In a servo's greased gearbox, this pinion drives the output wheel with up to 7.1 N·m and turns freely on a fixed 5 mm pin that takes about 2 kN from it. Measured down from the chamber roof, it has 12.3 mm before the gear below, and should keep about 0.15 mm of end play. The output wheel has 37 teeth, module 0.7, 25°, shift −0.5, stands 17.5 mm away and lies at 4.6 to 12.1 mm. A separate wheel that drives the pinion sits at 0.3 to 4.4 mm. Its hole has a 10.3 mm counterbore, 1.5 mm deep, on its lower side, and above that fits the pinion's own teeth cut down to between 8.4 and 9.8 mm across. Yearly need: 1,200.

A 17.5 mm centre distance at module 0.7 makes 50 teeth in all, so the pinion has 13, with shift +0.5 to match the wheel. Their roots are 8.05 mm across, which leaves 1.5 mm of steel round the 5.02 mm bore.

The tooth load calls for 16MnCr5, turned, hobbed and case-hardened, with bore and pilot ground afterwards. The hob runs the whole length. The upper 4.1 mm is a stub, turned to 9.7 mm before hobbing, whose shortened teeth are driven through the wheel's toothed hole. Next to the shoulder a 10.32 mm pilot centres the wheel with 0.02 mm of press.

The bore runs the full 12.15 mm, so 2 kN gives about 33 MPa on the pin. Plain 6.4 mm collars, 0.15 mm high, stand at both ends. They keep the teeth and the wheel off the neighbours and leave the end play asked for.

The model, in FreeCAD:

```python
"""Third pinion, drawn upside down: +Z points down in the gearbox, and z = 0, the stub's end of the teeth, lies 0.3 below the chamber roof."""

import math
import FreeCAD as App
import Part
from FreeCAD import Vector

MODULE, TEETH, SHIFT, ANGLE, ADDENDUM = 0.7, 13, 0.5, 25, 0.9
BACKLASH = 0.02  # taken off every tooth
FACE_3 = 4.1
THRUST_D, THRUST = 6.4, 0.15  # plain collars at both ends, diameter and height; they leave 0.15 of end play
PINION_3_LENGTH = 11.85
STUB_3 = (9.8, 8.4)
PILOT_3 = (10.3, 1.5)
STUB_PLAY = 0.1
PILOT_PRESS = 0.02
GEAR_BREAK = 0.15
PIN_FREE = 5.02

tip = MODULE * (TEETH / 2 + SHIFT + ADDENDUM)
root = MODULE * (TEETH / 2 + SHIFT - 1.25)


def gear_outline():
    """Involute teeth with round roots; the first tooth points along +X."""
    alpha = math.radians(ANGLE)
    base = MODULE * TEETH / 2 * math.cos(alpha)
    foot = max(base, root + 0.22 * MODULE)
    thickness = MODULE * (math.pi / 2 + 2 * SHIFT * math.tan(alpha)) - BACKLASH

    def flank(radius):
        roll = math.acos(base / radius)
        return thickness / (MODULE * TEETH) + math.tan(alpha) - alpha - math.tan(roll) + roll

    def at(radius, turn):
        return Vector(radius * math.cos(turn), radius * math.sin(turn), 0)

    def spline(points):
        curve = Part.BSplineCurve()
        curve.interpolate(points)
        return curve.toShape()

    radii = [foot + (tip - foot) * k / 4 for k in range(5)]
    pitch = 2 * math.pi / TEETH
    edges = []
    for turn in (k * pitch for k in range(TEETH)):
        edges += [
            spline([at(r, turn - flank(r)) for r in radii]),
            Part.Arc(at(tip, turn - flank(tip)), at(tip, turn), at(tip, turn + flank(tip))).toShape(),
            spline([at(r, turn + flank(r)) for r in reversed(radii)]),
            Part.Arc(at(foot, turn + flank(foot)), at(root, turn + pitch / 2),
                     at(foot, turn + pitch - flank(foot))).toShape(),
        ]
    return Part.Face(Part.Wire(edges))


def section(points):
    """Half section of a round piece from (radius, height) points."""
    corners = [Vector(r, 0, z) for r, z in points]
    return Part.Face(Part.makePolygon(corners + corners[:1]))


def pinion_profile():
    """Outside of a pinion whose lower end is turned down in two steps to take a wheel."""
    short = (STUB_3[0] - STUB_PLAY) / 2
    ground = (PILOT_3[0] + PILOT_PRESS) / 2
    step = FACE_3 - PILOT_3[1]
    return [(short - GEAR_BREAK, 0), (short, GEAR_BREAK), (short, step),
            (ground, step + ground - short), (ground, FACE_3), (tip, FACE_3),
            (tip, PINION_3_LENGTH - GEAR_BREAK), (tip - GEAR_BREAK, PINION_3_LENGTH)]


def third_pinion_profile():
    collar, length = THRUST_D / 2, PINION_3_LENGTH
    return [(collar, -THRUST), (collar, 0), *pinion_profile(), (collar, length), (collar, length + THRUST)]


def with_bore(outside, bore, edge=GEAR_BREAK):
    """Closes an outside profile along a bore with broken edges."""
    bottom, top, r = outside[0][1], outside[-1][1], bore / 2
    inside = [(r + edge, top), (r, top - edge), (r, bottom + edge), (r + edge, bottom)]
    return section(outside + inside)


blank = with_bore(third_pinion_profile(), PIN_FREE).revolve(Vector(0, 0, 0), Vector(0, 0, 1), 360)

toothed = gear_outline().extrude(Vector(0, 0, PINION_3_LENGTH + 2))
toothed.translate(Vector(0, 0, -1))

result = blank.common(toothed).removeSplitter()
Part.show(result)
```
